This plate is the backbone of a small racing quadcopter: four loose arms are clamped against its underside by M3 screws from below, and the circuit boards, camera cage and tail support stand on top. From the middle of the board stack, with x toward the tail, the arms' inner screws are at (±15.25, ±15.25) and also carry the boards, their outer screws are at (±27.7, ±33.6), the cage's M3 screws are at x −31 and −25, y ±11.6, and the tail support's are at x 63, y ±11.6. Each arm carries 13 N of upward thrust 110 mm from the middle and must come out without anyone holding a nut above; 1,000 plates are needed a year, cheap and light, with places to tie down cables behind the boards.

The plate is flat and every interface is a hole, so I rout it from 2 mm phenolic laminate, which is cheap and needs no form tooling.

The eight arm holes are 4.2 mm seats for knurled press nuts. The nuts stay in the plate when a screw comes out from below.

Round each outer screw the plate ends in a lobe 13 mm wide that reaches 50 mm from the middle. The arm levers up against its tip with 13 × (110 − 21.5) / (50 − 21.5) = 40 N. At the nut seat, 6.5 mm further in, that gives 40 × 6.5 / (8.8 × 2² / 6) = 44 MPa, against about 100 MPa for the laminate; the clamped joint further in has to be tested.

Behind the arms the plate narrows to 29.4 mm, which still covers the tail screws. Triangular windows leave an X of material at the centre and another in the tail, to save weight. Small slots and two holes in the tail take cable ties.

CAD program (CadQuery, mm):

```python
"""Main plate."""

import math
import cadquery as cq


def polar(radius, angle):
    return radius * math.cos(math.radians(angle)), radius * math.sin(math.radians(angle))


def turned(corners, angle, shift=0):
    """Corners (x, y, ...) moved along x by shift, then turned about the origin."""
    c, s = polar(1, angle)
    return [((x + shift) * c - y * s, (x + shift) * s + y * c, *rest) for x, y, *rest in corners]


def both_sides(half):
    """A row of corners (x, y, radius), closed by its mirror image in the x axis."""
    return [*half, *((x, -y, r) for x, y, r in reversed(half))]


def both_ends(half):
    """A row of corners (x, y, radius), continued by its mirror image in the y axis."""
    return [*half, *((-x, y, r) for x, y, r in reversed(half))]


PLATE_T = 2
HOOP_T = 5
M3_CLEAR = 3.2
NUT_SEAT = 4.2  # for a knurled M3 press nut; its middle stays 4.4 or more from any edge
TIE_HOLE, TIE_HOLE_Y, TIE_SLOT_W = 2.7, 11.2, 2.2
ARM_ANGLE = 50.5  # from the body's axis
ARM_W = 13
STACK = 30.5  # the standard square of flight controllers
OUTER_SCREW_R = 43.5
WAIST_Y, WAIST_R = 21.5, 10
ARMPIT_R = 5
SIDE_WINDOW = [(0, 2.8, 1), (10.3, 16.3, 1), (-10.3, 16.3, 1)]
END_WINDOW_APEX = 4.5
FRONT_WINDOW, REAR_WINDOW = (14.5, 10), (19, 12)  # their outer corners, which keep a web of 3 to the nut seats
NOSE_X, MAIN_W = -34, 29.4
TAIL_X, REAR_X = 63, 66  # the tail screws; the plate's rear end
MAIN_TRUSS_X, MAIN_HOLE_X = 39, 34
MAIN_SLOT_X, MAIN_SLOT_L = (49, 56), 5
TAIL_WINDOW_X, TAIL_WINDOW = 57.3, (6, 16)
TRUSS_END = [(3, 0, 1), (13.2, -8.6, 0.8), (13.2, 8.6, 0.8)]
TRUSS_SIDE = [(0, 2, 1), (7.8, 8.4, 0.8), (-7.8, 8.4, 0.8)]
CAMERA_BAY = 28.2  # for a 28 mm FPV camera
HOOP_Y = CAMERA_BAY / 2 - HOOP_T / 2
FOOT_SCREW_X = (-31, -25)  # from the frame's middle


def outline(corners):
    """A prism, as thick as the plate, from corners (x, y, radius)."""
    points = [cq.Vector(x, y, 0) for x, y, _ in corners]
    path = cq.Workplane("XY")
    for i, (_, _, r) in enumerate(corners):
        p = points[i]
        back = (points[i - 1] - p).normalized()
        ahead = (points[(i + 1) % len(points)] - p).normalized()
        half = back.getAngle(ahead) / 2
        setback = r / math.tan(half)
        start, end = p + back * setback, p + ahead * setback
        middle = p + (back + ahead).normalized() * (r / math.sin(half) - r)
        path = path.lineTo(start.x, start.y) if i else path.moveTo(start.x, start.y)
        path = path.threePointArc((middle.x, middle.y), (end.x, end.y))
    return path.close().extrude(PLATE_T)


def flank(side, x=None, y=None):
    """Where an edge of the rear right arm, or of its lobe, reaches that x or y. side 1 is toward the waist."""
    (x0, y0), (c, s) = polar(side * ARM_W / 2, ARM_ANGLE + 90), polar(1, ARM_ANGLE)
    run = (x - x0) / c if y is None else (y - y0) / s
    return x0 + run * c, y0 + run * s


def lobe():
    """From the tip of one lobe to the waist."""
    tip = [(ARM_W / 2, side * ARM_W / 2, ARM_W / 2 - 0.1) for side in (-1, 1)]
    return [*turned(tip, ARM_ANGLE, OUTER_SCREW_R), (*flank(1, y=WAIST_Y), WAIST_R)]


def armpit():
    return (*flank(-1, y=MAIN_W / 2), ARMPIT_R)


def nose():
    """From the front lobe to the front edge of the plate."""
    x, y, r = armpit()
    return [(-x, y, r), (NOSE_X, y, 1.5)]


def four(x, y):
    return [(x, y), (-x, y), (-x, -y), (x, -y)]


def two(xs, y):
    return [(x, side * y) for x in xs for side in (-1, 1)]


INNER_SCREWS = four(STACK / 2, STACK / 2)
OUTER_SCREWS = four(*polar(OUTER_SCREW_R, ARM_ANGLE))
FOOT_SCREWS = two(FOOT_SCREW_X, HOOP_Y)
TAIL_SCREWS = two([TAIL_X], HOOP_Y)


def truss(x, end=TRUSS_END, side=TRUSS_SIDE):
    """Four triangles that leave an X."""
    return [outline(turned(window, angle)).translate((x, 0, 0)) for window in (end, side) for angle in (0, 180)]


def centre_windows():
    def end(x, y):
        return [(END_WINDOW_APEX, 0, 1), (x, -y, 1.5), (x, y, 1.5)]

    return [outline(c) for c in (SIDE_WINDOW, turned(SIDE_WINDOW, 180), end(*REAR_WINDOW), turned(end(*FRONT_WINDOW), 180))]


tail_window = (
    cq.Workplane("XY")
    .box(*TAIL_WINDOW, PLATE_T, centered=(True, True, False))
    .edges("|Z")
    .fillet(1)
    .translate((TAIL_WINDOW_X, 0, 0))
)

plate = outline(both_sides([(REAR_X, MAIN_W / 2, 2.5), armpit(), *both_ends(lobe()), *nose()]))
for window in [*centre_windows(), *truss(MAIN_TRUSS_X), tail_window]:
    plate = plate.cut(window)

result = (
    plate.faces(">Z")
    .workplane(origin=(0, 0, 0))
    .pushPoints(two(MAIN_SLOT_X, HOOP_Y))
    .slot2D(MAIN_SLOT_L, TIE_SLOT_W)
    .cutBlind(-PLATE_T)
    .pushPoints(INNER_SCREWS + OUTER_SCREWS)
    .hole(NUT_SEAT)
    .pushPoints(FOOT_SCREWS + TAIL_SCREWS)
    .hole(M3_CLEAR)
    .pushPoints(two([MAIN_HOLE_X], TIE_HOLE_Y))
    .hole(TIE_HOLE)
)
```
